A carriage must tell its controller that it is 0.8 mm from its stop. Design the vane that breaks the light beam.

Datum: the carriage's M2 thread nearer the motor, on the carriage's flank; x toward the motor, y up, z out of the flank. A second thread is at x = -6. Both take M2 x 3 pan heads, 4 across, in threads 2.6 deep. The flank's lower edge is at y = -5.

With the carriage at its stop, the fork sensor lies as follows:
- body from x = 6.7, underside at z = 1.5
- gap from y = -7.8 to -2.8
- beam at x = 9.2, its window from z = 3.6 to 5.4
- a lamp in the gap from x = 11.9 to the gap's floor at x = 13, 1.8 across about z = 6.3

The fitter needs at least 1.5 mm of adjustment each way along x. Speed is 20 mm/s, with no load. Dry indoor air; 1,000 a year.

The vane has to lie flat under the sensor and then stand up inside its gap, which makes it an angle. DC01 sheet of 1 mm passes under the sensor with 0.5 to spare. The upright tab occupies y = -6 to -5, with 1.8 and 2.2 mm to the sides of the gap. It rises to z = 5.5, just past the window.

The tab's leading edge is at x = 10, which is 0.8 past the beam at the stop. A slot of 12.6 x 2.2 takes both screws and lets the flag move 1.9 toward the motor and 2.7 away. At full adjustment its rounded tip still clears the lamp.

Only the last 2.6 mm has full height; a 45 degree ramp falls to a 1.5 mm lip. The blank is laser-cut with a longer lip so that there is something to bend, then the lip is milled down. The finish is blackened.

The part in CadQuery (millimetres):

```python
"""Flag. The origin lies at x = -10.5, y = -6, z = 0 from the brief's datum; the axes run the same way."""

import cadquery as cq

CLEARANCE = {2: 2.2, 2.5: 2.7}
FLAG_AT, FLAG_L, FLAG_T, FLAG_BEND_R, FLAG_FACE_H = 34.5, 20.5, 1, 0.5, 12
FLAG_W = 9
TAB_H, TAB_TOP_L, TAB_R, RAMP_R = 5.5, 2.6, 1, 2
FLAG_SLOT_AT, FLAG_SLOT_L = 42.4, 12.6
FLAG_SCREW_H = 18
SMALL_THREAD = 2

bend = FLAG_BEND_R + FLAG_T
section = (
    cq.Workplane("YZ")
    .polyline([(0, 0), (FLAG_W, 0), (FLAG_W, FLAG_T), (FLAG_T, FLAG_T), (FLAG_T, TAB_H), (0, TAB_H)])
    .close()
    .extrude(FLAG_L)
    .edges(cq.selectors.NearestToPointSelector((FLAG_L / 2, 0, 0)))
    .fillet(bend)
    .edges(cq.selectors.NearestToPointSelector((FLAG_L / 2, FLAG_T, FLAG_T)))
    .fillet(FLAG_BEND_R)
)

# a low lip, and a ramp of 45 degrees up to the tab
ramp = FLAG_L - TAB_TOP_L
side = (
    cq.Workplane("XZ")
    .polyline([(0, 0), (FLAG_L, 0), (FLAG_L, TAB_H), (ramp, TAB_H), (ramp - TAB_H + bend, bend), (0, bend)])
    .close()
    .extrude(-FLAG_W)
    .edges(cq.selectors.NearestToPointSelector((FLAG_L, FLAG_W / 2, TAB_H)))
    .fillet(TAB_R)
    .edges(cq.selectors.NearestToPointSelector((ramp - TAB_H + bend, FLAG_W / 2, bend)))
    .fillet(RAMP_R)
)

slot = (
    cq.Workplane("XY")
    .center(FLAG_SLOT_AT - FLAG_AT, FLAG_SCREW_H - FLAG_FACE_H)
    .slot2D(FLAG_SLOT_L, CLEARANCE[SMALL_THREAD])
    .extrude(FLAG_T)
)

result = section.intersect(side).cut(slot)
```
